- Keeps the plastic sole of a robot vacuum's brush cover from scratching the floor when the floating brush unit dips or meets a raised edge.
- Three are used on each robot, side by side, so 600,000 a year.
- Each lies on a flat face behind the brush mouth. The face is 11 mm wide from front to back and rises to the rear at about 10°.
- At the middle of the pad this face is 4.6 mm above the floor. At least 3 mm must stay free under the pad on a flat floor.
- The brush unit hinges 14 mm behind the middle of the pad, so in a dip its front sinks most. Two felt strips beside the mouth guard the sole there.
- Load: the brush unit weighs about 4 N, which acts about 45 mm ahead of the hinge. A ridge under the pads' front edges alone, 16 mm ahead of the hinge, bears 4 x 45 / 16 = 11 N, shared by the three.
- It rubs on wood, tile and carpet at 0.3 m/s, in dust and some damp.

The pad has to touch before the plastic does, and do no harm when it does. Felt is soft, and grit sinks into it instead of scratching.

1 mm of thickness is enough to stand proud of the sole. Because the face slopes, the pad's front edge is the lowest point, about 3.2 mm above a flat floor, so it normally runs clear.

At 10 x 5 mm it fits on the 11 mm face with room at front and back. A third of 11 N is 3.7 N, and the slope puts it on the front edge first. Once that edge has given 0.5 mm, it bears on a band 2.8 mm wide: 3.7 N over 28 mm² is 0.13 MPa. That calls for a firm felt. The edge stands only 0.8 mm below the sole, and a soft felt could let the plastic touch.

A steel-rule die cuts it from sheet. The corners have a radius of 0.8 mm, because a sharp corner is where a glued pad starts to peel. It is glued on; a screw or staple could scratch the floor once the felt has worn.

CAD program (CadQuery, mm):

```python
"""Felt pad, about the middle of its glued face; z points down to the floor."""

import cadquery as cq


def felt(length, width):
    return cq.Workplane("XY").rect(length, width).extrude(1).edges("|Z").fillet(0.8)


def make_felt_pad():
    return felt(10, 5)


result = make_felt_pad()
```
